- A 7-inch propeller for a quadcopter, turning clockwise seen from above.
- It must give at least 17 N at no more than 21,500 rpm and 0.31 N m. Its strength is to suit 25 N.
- Heights are from its seat, a flat face 12 mm across with ten shallow radial grooves that drive the hub.
- A 5 mm shaft rises 13.5 mm above the seat. A lock nut 6.3 mm high, with an 11.8 mm flange, must go fully on.
- The next propeller, of equal size, turns 182 mm away, axis to axis. A deck edge at blade height is 93 mm from the axis.
- Outdoor use; owners break and replace them.
- 3,000 a year with new aircraft, plus spares.

Twisted blades in these numbers, with spares on top, call for a mould. Glass-filled nylon fills thin edges and keeps about 110 MPa when damp.

Three blades sweep 177 mm, which leaves 5 mm to the next disc. They are up to 17.7 mm wide in plan, with about 3.5 inches of mean pitch. I estimate 22 N for 0.27 N m at 21,500 rpm, to be tested.

At that speed each blade pulls with about 390 N. It rises slightly towards the tip, so the pull offsets most of the bending from thrust. The blade thins from over 4 mm at the hub to about 1 mm at the tip, and a 1.2 mm blend eases the root. The trailing edge is 0.5 mm over most of the blade, and the mould parts on a narrow land at the nose.

The hub is 13.6 mm across and 7 mm high, so the nut goes fully on. Three pockets between the blade roots keep its walls thin for even cooling.

The model, in FreeCAD:

```python
"""Propeller CW."""

import math
import FreeCAD as App
import Part
from FreeCAD import Vector

PROP_BORE = 5
BLADES, HUB_D, HUB_H, HUB_BARREL, HUB_EDGE, ROOT_BLEND = 3, 13.6, 7, 0.4, 0.3, 1.2
HUB_BORE, BORE_DRAFT = PROP_BORE + 0.1, 0.6
POCKET_R, POCKET_ARC, POCKET_DEPTH, POCKET_W, POCKET_DRAFT, POCKET_BLEND = 4.5, 40, 5, 1.4, 1.5, 0.45  # between the blade roots
CAMBER, NOSE_LAND = 0.035, 0.2  # the mould parts on the land
FOIL = [(0, 0, 0), (0, 0, 1.05), (0.3, 1.7, 1.55), (0.65, 1.4, 0.6), (1, 0, 0)]  # control points of a face: share of chord, of camber, of thickness
BLADE = [(3, 4.1, 4.2, -3.9, 2.5, 4.5, 1.7), (6, 4.6, 4.5, -4.4, 2.1, 4.2, 1.4), (10, 5.6, 5, -5.3, 1.6, 3.7, 1), (16, 7.1, 5.9, -6.7, 1, 3, 0.6),
         (24, 8.5, 6.7, -8, 0.8, 2.4, 0.5), (34, 9.2, 7.1, -8.5, 1.1, 1.9, 0.5), (45, 9.1, 7, -7.7, 1.8, 1.6, 0.5), (56, 8.4, 6.7, -6.4, 2.6, 1.4, 0.5),
         (66, 7.1, 6.3, -5.4, 3.3, 1.2, 0.5), (74, 5.4, 5.9, -5, 3.8, 1.1, 0.5), (81, 3.3, 5.5, -4.9, 4.1, 1.05, 0.5), (86, 1.2, 5.2, -4.7, 4.2, 1.05, 0.5),
         (88.4, -0.6, 5, -4.2, 4.3, 1.05, 0.5)]
ORIGIN, AXIS_Z = Vector(0, 0, 0), Vector(0, 0, 1)


def lathe_section(points):
    """A half section (radius, height), to be revolved about z."""
    corners = [Vector(r, 0, z) for r, z in points]
    return Part.Face(Part.makePolygon(corners + corners[:1]))


def blade_curve(station, face, hand):
    """Control points of a blade section's upper (1) or lower (-1) face, or of its mean line (0), from the leading edge."""
    r, lead, z_lead, trail, z_trail, thick, tail = station
    land = lambda share: NOSE_LAND + (tail - NOSE_LAND) * share
    return [Vector(r, hand * (lead + (trail - lead) * share),
                   z_lead + (z_trail - z_lead) * share + arch * CAMBER * (lead - trail) + face * (land(share) + belly * (thick - land(0.3))) / 2)
            for share, arch, belly in (FOIL if face else FOIL[1:])]


def bezier(poles):
    curve = Part.BezierCurve()
    curve.setPoles(poles)
    return curve.toShape()


def blade_section(station, hand):
    upper, lower = blade_curve(station, 1, hand), blade_curve(station, -1, hand)[::-1]
    return Part.Wire([bezier(upper), Part.makeLine(upper[-1], lower[0]), bezier(lower), Part.makeLine(lower[-1], upper[0])])


def around(shape):
    """One copy of a shape for each blade."""
    return [shape.rotated(ORIGIN, AXIS_Z, i * 360 / BLADES) for i in range(BLADES)]


def mid_radius(edge):
    """Distance from z to the middle of an edge."""
    middle = edge.valueAt((edge.FirstParameter + edge.LastParameter) / 2)
    return math.hypot(middle.x, middle.y)


hand = -1

hub, bore = HUB_D / 2, HUB_BORE / 2
blade = Part.makeLoft([blade_section(station, hand) for station in BLADE], True, False, False, 8)

half, taper = POCKET_W / 2, POCKET_DEPTH * math.tan(math.radians(POCKET_DRAFT))
section = lathe_section([(POCKET_R - half, HUB_H), (POCKET_R - half + taper, HUB_H - POCKET_DEPTH),
                         (POCKET_R + half - taper, HUB_H - POCKET_DEPTH), (POCKET_R + half, HUB_H)])
pocket = section.rotated(ORIGIN, AXIS_Z, (360 / BLADES - POCKET_ARC) / 2).revolve(ORIGIN, AXIS_Z, POCKET_ARC)
pocket = pocket.makeFillet(POCKET_BLEND, [e for e in pocket.Edges if e.CenterOfMass.z < HUB_H - 0.1])

# a barrel tall enough for the root blends, then faced to the hub's height with bevelled rims
low, high = -ROOT_BLEND, HUB_H + ROOT_BLEND
bottom, top = Vector(HUB_BARREL - hub, 0, low), Vector(HUB_BARREL - hub, 0, high)
barrel = Part.Arc(bottom, Vector(-hub, 0, HUB_H / 2), top).toShape()
inside = Part.makePolygon([top, Vector(0, 0, high), Vector(0, 0, low), bottom])
prop = Part.Face(Part.Wire([barrel] + inside.Edges)).revolve(ORIGIN, AXIS_Z, 360)
prop = prop.fuse(around(blade)).removeSplitter()
prop = prop.makeFillet(ROOT_BLEND, [e for e in prop.Edges
                                    if not e.Degenerated and isinstance(e.Curve, Part.BSplineCurve) and abs(mid_radius(e) - hub) < HUB_BARREL])
seat, rim = hub - HUB_BARREL - HUB_EDGE, hub + ROOT_BLEND
for z, out in ((0, -1), (HUB_H, 1)):
    facing = lathe_section([(0, z), (seat, z), (rim, z - out * 2 * HUB_EDGE), (rim, z + out * HUB_H), (0, z + out * HUB_H)])
    prop = prop.cut(facing.revolve(ORIGIN, AXIS_Z, 360))
prop = prop.cut(around(pocket))
prop = prop.cut(Part.makeCone(bore, bore + HUB_H * math.tan(math.radians(BORE_DRAFT)), HUB_H))

result = prop.removeSplitter()
Part.show(result)
```
